- Lower work roll of a strip straightener. The chain drives this roll, and a gear on it drives the others.
- Distances from the roll's middle, along its axis.
- Walls: inner faces at ±295 mm. Bearings: bore 35, from ±296 to ±324, inner rings 42 mm across their sides. The walls hold them outward; the roll must hold them inward.
- Rear end: loose ring to 338, gear 338 to 388, sprocket 388 to 448. Both wheels have 35 mm bores and 10 mm keyways, and are clamped from the end.
- Steel strip passes 38 mm above the axis, between guides that open to 505 mm. The next rolls, 76 mm across, lie 82 mm away.
- Load: 12.8 kN from strip 300 mm wide.
- Drive: 260 N m at 62.6 rpm, chain at 85 mm radius.
- Mill scale and oil. 120 a year.

All 260 N m of the feed enters at one end, and that end decides the material. The chain pulls 260/0.085 = 3.05 kN, 95 mm outside the bearing's middle. That is 290 N m, or 69 MPa in 35 mm, reversing every turn. Between sprocket and gear the whole torque gives 31 MPa of torsion. So the roll is 42CrMo4, and its end keeps the journal's 35 mm size instead of stepping down.

- **Face:** 76 mm across, which puts the strip 38 mm up and leaves 6 mm to the next roll. It is 560 mm long and bends about 0.17 mm under 12.8 kN.
- **Bearing seats:** ground to 35.01 mm for a tight fit, against 42 mm shoulders at ±296.
- **Drive end:** 34.98 mm, so bearing, gear and sprocket slide over it. One 100 mm key seat serves both wheels. The roll stops 0.5 mm short of the sprocket's face, and an M10 thread in its end clamps the stack.

After turning, the roll is induction-hardened, ground and hard-chromed, because steel strip runs on it.

CAD program (CadQuery, mm):

```python
"""Drive roll. The whole feed torque enters here, so its end keeps the journal's size."""

import cadquery as cq

TIGHT = 0.02  # interference of the seats of rolling bearings, bushes and keys
SLIP = 0.02  # play of a keyed hub on its shaft
FRAME_IN = 295
FRAME_T = 40
FRAME_OUT = FRAME_IN + FRAME_T
ROLL_D = 76
ROLL_HALF = 280
JOURNAL_END = FRAME_OUT - 6
LOWER_BEARING = (35, 72, 28, 42, 64)
SPHERICAL_Y = FRAME_IN + 1
GEAR_Y = 338
CHAIN_Y = 405
DRIVE_SHAFT_D = 35
SPROCKET_ENDS = (-17, 43)
KEYS = {35: (10, 8, 5, 3.3)}
DRIVE_END = CHAIN_Y + SPROCKET_ENDS[1]
DRIVE_ROLL_KEY = 100
JOURNAL_ROOT = 0.6  # radius under high shoulders
LEAD = 1  # chamfer of ends and shoulders


def work_roll(bearing, journal_end, tail_d, tail_end):
    """Its journals are k6."""
    bore, _, _, shoulder, _ = bearing
    seat, neck = bore + TIGHT / 2, SPHERICAL_Y - 6
    profile = [
        (0, -JOURNAL_END),
        (seat / 2 - LEAD, -JOURNAL_END),
        (seat / 2, -JOURNAL_END + LEAD),
        (seat / 2, -SPHERICAL_Y),
        (shoulder / 2 - LEAD, -SPHERICAL_Y),
        (shoulder / 2, -SPHERICAL_Y + LEAD),
        (shoulder / 2, -neck),
        (55 / 2 - LEAD, -neck),
        (55 / 2, -neck + LEAD),
        (55 / 2, -ROLL_HALF),
        (ROLL_D / 2 - LEAD, -ROLL_HALF),
        (ROLL_D / 2, -ROLL_HALF + LEAD),
        (ROLL_D / 2, ROLL_HALF - LEAD),
        (ROLL_D / 2 - LEAD, ROLL_HALF),
        (55 / 2, ROLL_HALF),
        (55 / 2, neck - LEAD),
        (55 / 2 - LEAD, neck),
        (shoulder / 2, neck),
        (shoulder / 2, SPHERICAL_Y - LEAD),
        (shoulder / 2 - LEAD, SPHERICAL_Y),
        (seat / 2, SPHERICAL_Y),
        (seat / 2, journal_end - 1),  # a short cone leads down to the tail
        (tail_d / 2, journal_end),
        (tail_d / 2, tail_end - LEAD),
        (tail_d / 2 - LEAD, tail_end),
        (0, tail_end),
    ]
    roots = [(seat / 2, SPHERICAL_Y), (shoulder / 2, neck), (55 / 2, ROLL_HALF)]

    def is_root(edge):
        return edge.geomType() == "CIRCLE" and any(
            abs(edge.radius() - r) < 1e-3 and abs(abs(edge.Center().z) - z) < 1e-3 for r, z in roots
        )

    return (
        cq.Workplane("XZ")
        .polyline(profile)
        .close()
        .revolve(360, (0, 0, 0), (0, 1, 0))
        .edges()
        .filter(is_root)
        .fillet(JOURNAL_ROOT)
    )


def key_seat(d, z, length):
    width, height, depth, _ = KEYS[d]
    return (
        cq.Workplane("YZ", origin=(d / 2 - depth, 0, z))
        .slot2D(length, width - TIGHT, 90)  # P9
        .extrude(height)
    )


roll = work_roll(LOWER_BEARING, JOURNAL_END, DRIVE_SHAFT_D - SLIP, DRIVE_END - 0.5)
roll = roll.cut(key_seat(DRIVE_SHAFT_D, (GEAR_Y + DRIVE_END) / 2, DRIVE_ROLL_KEY))
roll = roll.cut(cq.Workplane("XY", origin=(0, 0, DRIVE_END)).circle(10 / 2).extrude(-26))

result = roll
```
